A furnace door hangs on two arms. The upper one bears its weight; this lower one only steadies it. Lengths are from the hinge axis.

- The door's rim is a steel ring, 1340 mm in diameter and 30 mm thick. Its centre is 750 mm sideways; its outer face is 15 mm toward the chamber.
- Below the door's centre, the hinge block ends at 528 mm and the pin's head begins at 573. The arm may touch neither.
- The hinge bush is 38 mm round, with flats 35 mm apart that face along the arm. The arm must slide on it, 3 mm away from the chamber and 1 mm toward it.
- Side load: 2.2 kN along the arm.
- At 95° open it meets a 36 mm buffer, centred 50 mm along the arm and 28 mm outward, at about 10 kN by estimate.
- 12 a year.

The arm is milled from bright S355 flat bar, 60 × 40, which leaves little to machine.

At 40 mm thick it sits in the 45 mm gap with 3 mm to the hinge block and 2 mm to the pin's head, so it takes no weight. The slot for the bush is 35.1 × 42 and lies 1 mm off centre, so the arm floats the required 3 and 1 mm. The 60 mm width leaves at least 6.5 mm of steel round the slot.

The far end is cut to the ring's 670 mm radius, 15 mm deep. It fits the rim and laps the ring's outer face by up to 44 mm, which sets the arm's depth and its distance from the door's centre. The arm can still slide round the rim, so the welding jig must hold its slot 750 mm sideways from the door's centre, in line with the upper arm's.

A round hollow, 20 mm deep, meets the buffer at 95°. There 40 × 40 mm remains, and the stop gives 10,000 × 50 / (40 × 40² / 6) = 47 MPa.

The model, in CadQuery:

```python
"""Lower arm. The origin is on the hinge axis at the arm's upper face, 531 mm below the door's centre; x runs along the arm, y toward the chamber, z up."""

import cadquery as cq

FACE_Y = -15
HINGE_X = -750
HINGE_Y = -60
DOOR_R = 670
DOOR_T = 30
DOOR_BACK = FACE_Y - DOOR_T
HINGE_Z = (380, 528)
BUSH_D = 38
THRUST_H = 11
THRUST_SINK = 8
ARM_W, ARM_T = 60, 40
ARM_Z = HINGE_Z[1] + THRUST_H - THRUST_SINK
BUSH_FLATS, HINGE_FLOAT = 35, (3, 1)  # the arms slide on the bushes' flats, so far away from the chamber and toward it: the door lies flat on its seal
ARM_SLOT, ARM_SLOT_Y = (BUSH_FLATS + 0.1, BUSH_D + sum(HINGE_FLOAT), 12), (HINGE_FLOAT[0] - HINGE_FLOAT[1]) / 2
STOP_AT_ARM = (50, -28)
BUFFER = (36, 40)
NOTCH_R = 34


def rounded_box(w, h, r, start, end, at=(0, 0)):
    return (
        cq.Workplane("XY", origin=(*at, start))
        .box(w, h, end - start, centered=(True, True, False))
        .edges("|Z")
        .fillet(r)
    )


NOTCH = (STOP_AT_ARM[0], STOP_AT_ARM[1] + BUFFER[0] / 2 - NOTCH_R, 0)
ARM_L, ARM_SEAT = -HINGE_X - 365, (-HINGE_X, DOOR_BACK - HINGE_Y, -ARM_Z)


def make_upper_arm():
    arm = (
        cq.Workplane("XY")
        .moveTo(0, -ARM_W / 2)
        .lineTo(ARM_L, -ARM_W / 2)
        .lineTo(ARM_L, ARM_W / 2)
        .lineTo(0, ARM_W / 2)
        .threePointArc((-ARM_W / 2, 0), (0, -ARM_W / 2))
        .close()
        .extrude(ARM_T)
    )
    # seat on the door ring's rim and outer face
    arm = arm.cut(cq.Workplane("XZ", origin=ARM_SEAT).circle(DOOR_R).extrude(-ARM_W))
    arm = arm.cut(rounded_box(*ARM_SLOT, 0, ARM_T, (0, ARM_SLOT_Y)))
    # meets the buffer
    return arm.cut(cq.Workplane("XY", origin=NOTCH).circle(NOTCH_R).extrude(ARM_T))


result = make_upper_arm().mirror("XY")
```
